End housing of a belt axis, identical at both ends, drive from either side; 2,000 a year. Positions: across/up, from centre and underside.

- Pulley axis 22.5 from the outer end, 15.5 up. Flanges 20 across. Bearings 28 x 8 start 8.5 off centre; then 0.2 shims, 1.2 circlips (groove 29.4 x 1.3).
- Inner face, 45 from the outer: M5 x 50 screws ±14.5/34; 4 mm pins ±14.5/4; belt 12 wide, from 6.8 to 24.2 up. An 18 bore at 27 runs on 14 deep to a buffer with 2.8 pegs at ±4.8/31.3.
- Outer end: M4 ±14.5/4; 2.5 pegs ±17.5/27, ±17.5/10.5, ±8/2; 2.5 key at 31 under a 10.6 plug at 33.
- Sides, from the pulley axis: M3 ±15.5/+13, ±17.5/−7.
- Top: strip at 39.5; M3 ±6, 12.5 from the end; snap cap 22.8 wide, 7.5 high, barbs 0.5.

Buffer blow: 1.1 kN.

The bearings must line up, so the housing is one block, and the 28.01 mm seat runs right through and is bored in one pass. The pulley goes in from the side.

I start from 6063-T6 bar extruded with two cheeks, which form a 23 mm channel for the cap. It is sawn, milled from five sides and anodised. The width is 40 mm: the circlips end 17.9 mm off centre, which leaves 2.1 mm of seat for a cover.

A window of 15 x 20 mm passes both belt runs. Above it the 18 mm bore ends on a flat floor behind the buffer; the seat just breaks through its lower edge. The peg holes are 2.5 mm, so the soft pegs grip. The pin holes are 3.98 mm for a press fit.

Grooves 0.6 mm deep in the cheeks catch the cap's barbs. Under the circlip grooves 0.8 mm of wall remains; the low pulley axis fixes that.

CAD program (FreeCAD, mm):

```python
"""Pulley housing. The end face is y = 0. Both ends of the axis take the same housing, and the drive may come from either side."""

import math
import FreeCAD as App
import Part
from FreeCAD import Vector

DECK_Z = 39.5  # the cover strip lies at this height from end to end
BORE_D, BORE_Z = 18, 27  # carrier bore
PULLEY_Y, PULLEY_Z = 22.5, 15.5
PITCH = {2: 0.4, 3: 0.5, 4: 0.7, 5: 0.8}
CLEAR = {2: 2.4, 3: 3.4, 4: 4.5, 5: 5.5}
POINT = 140  # drill point
LEAD = 0.3  # chamfer at the mouth of a tapped or reamed hole
REAM_STOCK = 0.2
PRESS = 0.02  # a hole that grips an m6 pin is reamed this much under
PULLEY_W = 13
FLANGE_L = 2
BEARING_W = 8
BEARING_SEAT_D = 28.01  # 28 H7: the belt's pull stands still on the outer ring, which slides in by hand
BEARING_X = PULLEY_W / 2 + FLANGE_L
SHIM_T = 0.2
CIRCLIP_X, CIRCLIP_T = BEARING_X + BEARING_W + SHIM_T, 1.2
CIRCLIP_GROOVE_D, CIRCLIP_GROOVE_W = 29.4, 1.3
COVER_X = CIRCLIP_X + CIRCLIP_T
HOUSING_W, HOUSING_L, HOUSING_H = 40, 45, 47
SHOULDER_Z, CHEEKS_W, CHANNEL_W = 37.5, 35.5, 23
HOUSING_R, EDGE_R, SEAT_CHAMFER = 1, 0.5, 0.3
TIE_X = 14.5
TIE_Z = 34
TIE_HEAD_D, TIE_HEAD_DEPTH = 9.5, 5.2
FOOT_Z, FOOT_TAP = 4, (6, 8.5)  # M4 for the foot mounting
KEY_HOLES, KEY_HOLE_D, KEY_HOLE_DEPTH = [(17.5, 27), (17.5, 10.5), (8, 2)], 2.5, 2  # they locate the foot mounting
DOWEL_D = 4
DOWEL_HOLE = (6.5, 8)
SIDE_HOLES, SIDE_TAP = [(15.5, 13), (17.5, -7)], (7.5, 9.5)  # M3, from the pulley's axis
PLUG_Z, PLUG_SEAT_D, PLUG_SEAT_DEPTH, ACCESS_D = 33, 10.5, 3, 5
WINDOW_W, WINDOW_H, WINDOW_R, WINDOW_LEAD = 15, 20, 3.5, 0.5  # for both belt runs
WINDOW_DEPTH = 14  # the carrier's bore runs on this far too, and holds the buffer on its floor
SNAP_Z, SNAP_H, SNAP_DEPTH, SNAP_L, SNAP_R = 0.2, 1.5, 0.6, 8, 8  # for the cap's barbs
BUFFER_PEG = (4.8, 4.3)
BUFFER_PEG_D = 2.5
BUFFER_PEG_HOLE = 4
CAP_L = 25
PLATE_HOLE_X, PLATE_TAP = 6, (7.5, 9.5)
TENSION_H = 4
SIDES = (1, -1)


def facing(point, normal):
    """A place on a face, with z pointing out of it."""
    return App.Placement(Vector(*point), App.Rotation(Vector(0, 0, 1), Vector(*normal)))


def placed(shape, places):
    """Copies of a shape, one at each place."""
    return [shape.transformed(place.toMatrix()) for place in places]


def both(points):
    """The points and their mirror images."""
    return [(s * u, v) for u, v in points for s in SIDES]


def symmetric(half):
    """An outline from its right half, given from the bottom up."""
    return [*half, *[(-u, v) for u, v in reversed(half)]]


def upright(outline):
    """A face in the XZ plane from its (x, z) outline."""
    points = [Vector(x, 0, z) for x, z in outline]
    return Part.Face(Part.makePolygon([*points, points[0]]))


def turned(outline):
    """A solid of revolution about z from its (radius, height) outline."""
    return upright(outline).revolve(Vector(0, 0, 0), Vector(0, 0, 1), 360)


def drilled(*steps, lead=0):
    """The room of a blind hole below z = 0: (diameter, depth) steps, a chamfer at the mouth and the drill's point."""
    radius = steps[0][0] / 2
    outline, top = [(0, 0), *([(radius + lead, 0)] if lead else [])], lead
    for d, depth in steps:
        outline += [(d / 2, -top), (d / 2, -depth)]
        top = depth
    return turned([*outline, (0, -top - steps[-1][0] / 2 / math.tan(math.radians(POINT / 2)))])


def tapped(d, depths):
    return drilled((d, depths[0]), (d - PITCH[d], depths[1]), lead=LEAD)


def reamed(d, depths):
    return drilled((d, depths[0]), (d - REAM_STOCK, depths[1]), lead=LEAD)


def rounded_rectangle(w, h, r):
    """A wire in the XY plane, centred on the origin."""
    u, v = w / 2 - r, h / 2 - r
    arcs = [Part.makeCircle(r, Vector(x, y, 0), Vector(0, 0, 1), 90 * i, 90 * i + 90)
            for i, (x, y) in enumerate([(u, v), (-u, v), (-u, -v), (u, -v)])]
    edges = []
    for arc, following in zip(arcs, arcs[1:] + arcs[:1]):
        edges += [arc, Part.makeLine(arc.valueAt(arc.LastParameter), following.valueAt(following.FirstParameter))]
    return Part.Wire(edges)


def housing_section():
    """The extruded bar with its two cheeks."""
    return upright(symmetric([(HOUSING_W / 2, 0), (HOUSING_W / 2, SHOULDER_Z), (CHEEKS_W / 2, HOUSING_H), (CHANNEL_W / 2, HOUSING_H), (CHANNEL_W / 2, DECK_Z)]))


def long_edges(shape, z):
    """The edges along the bar at height z."""
    return [e for e in shape.Edges if abs(e.Length - HOUSING_L) < 1e-4 and abs(e.CenterOfMass.z - z) < 1e-4]


end, inner, up = (0, -1, 0), (0, 1, 0), (0, 0, 1)
housing = housing_section().extrude(Vector(0, HOUSING_L, 0))
housing = housing.makeFillet(HOUSING_R, long_edges(housing, 0))
housing = housing.makeFillet(EDGE_R, long_edges(housing, HOUSING_H))

# bearing seats, circlip grooves and the threads for the coupling housing
seat, groove, face = BEARING_SEAT_D / 2, CIRCLIP_GROOVE_D / 2, HOUSING_W / 2
half = [(seat, COVER_X - CIRCLIP_GROOVE_W), (groove, COVER_X - CIRCLIP_GROOVE_W), (groove, COVER_X), (seat, COVER_X),
        (seat, face - SEAT_CHAMFER), (seat + SEAT_CHAMFER, face), (0, face)]
seats = turned([*half, *[(r, -x) for r, x in reversed(half)]])
housing = housing.cut(placed(seats, [facing((0, PULLEY_Y, PULLEY_Z), (1, 0, 0))]))
for s in SIDES:
    housing = housing.cut(placed(tapped(3, SIDE_TAP), [facing((s * HOUSING_W / 2, PULLEY_Y + u, PULLEY_Z + v), (s, 0, 0)) for u, v in both(SIDE_HOLES)]))

# end face
for s in SIDES:
    tie = Vector(s * TIE_X, 0, TIE_Z)
    housing = housing.cut(Part.makeCylinder(CLEAR[5] / 2, HOUSING_L, tie, Vector(*inner)))
    housing = housing.cut(Part.makeCylinder(TIE_HEAD_D / 2, TIE_HEAD_DEPTH, tie, Vector(*inner)))
housing = housing.cut(Part.makeCylinder(PLUG_SEAT_D / 2, PLUG_SEAT_DEPTH, Vector(0, 0, PLUG_Z), Vector(*inner)))
housing = housing.cut(Part.makeCylinder(ACCESS_D / 2, HOUSING_L, Vector(0, 0, BORE_Z + TENSION_H), Vector(*inner)))  # for the key to the tension screw
housing = housing.cut(placed(tapped(4, FOOT_TAP), [facing((s * TIE_X, 0, FOOT_Z), end) for s in SIDES]))
housing = housing.cut(placed(drilled((KEY_HOLE_D, KEY_HOLE_DEPTH)), [facing((x, 0, z), end) for x, z in both(KEY_HOLES)]))

# face toward the profile
window_place = facing((0, HOUSING_L, PULLEY_Z), inner)
window_outline = rounded_rectangle(WINDOW_W, WINDOW_H, WINDOW_R)
window = Part.Face(window_outline).extrude(Vector(0, 0, -WINDOW_DEPTH))
housing = housing.cut(placed(window, [window_place]))
window_mouth = rounded_rectangle(WINDOW_W + 2 * WINDOW_LEAD, WINDOW_H + 2 * WINDOW_LEAD, WINDOW_R + WINDOW_LEAD)
window_lead = Part.makeLoft([window_mouth, window_outline.translated(Vector(0, 0, -WINDOW_LEAD))], True, True)
housing = housing.cut(placed(window_lead, [window_place]))
bore = turned([(0, 0), (BORE_D / 2 + WINDOW_LEAD, 0), (BORE_D / 2, -WINDOW_LEAD), (BORE_D / 2, -WINDOW_DEPTH), (0, -WINDOW_DEPTH)])
housing = housing.cut(placed(bore, [facing((0, HOUSING_L, BORE_Z), inner)]))
housing = housing.cut(placed(drilled((BUFFER_PEG_D, BUFFER_PEG_HOLE)), [facing((x, HOUSING_L - WINDOW_DEPTH, BORE_Z + h), inner) for x, h in both([BUFFER_PEG])]))
housing = housing.cut(placed(reamed(DOWEL_D - PRESS, DOWEL_HOLE), [facing((s * TIE_X, HOUSING_L, FOOT_Z), inner) for s in SIDES]))

# channel: threads of the strip clamp, grooves for the cap
housing = housing.cut(placed(tapped(3, PLATE_TAP), [facing((s * PLATE_HOLE_X, CAP_L / 2, DECK_Z), up) for s in SIDES]))
snap = Part.Face(rounded_rectangle(CHANNEL_W + 2 * SNAP_DEPTH, SNAP_L + 2 * SNAP_R, SNAP_R)).extrude(Vector(0, 0, SNAP_H))
housing = housing.cut(snap.translated(Vector(0, CAP_L / 2, DECK_Z + SNAP_Z)))

result = housing
Part.show(result)
```
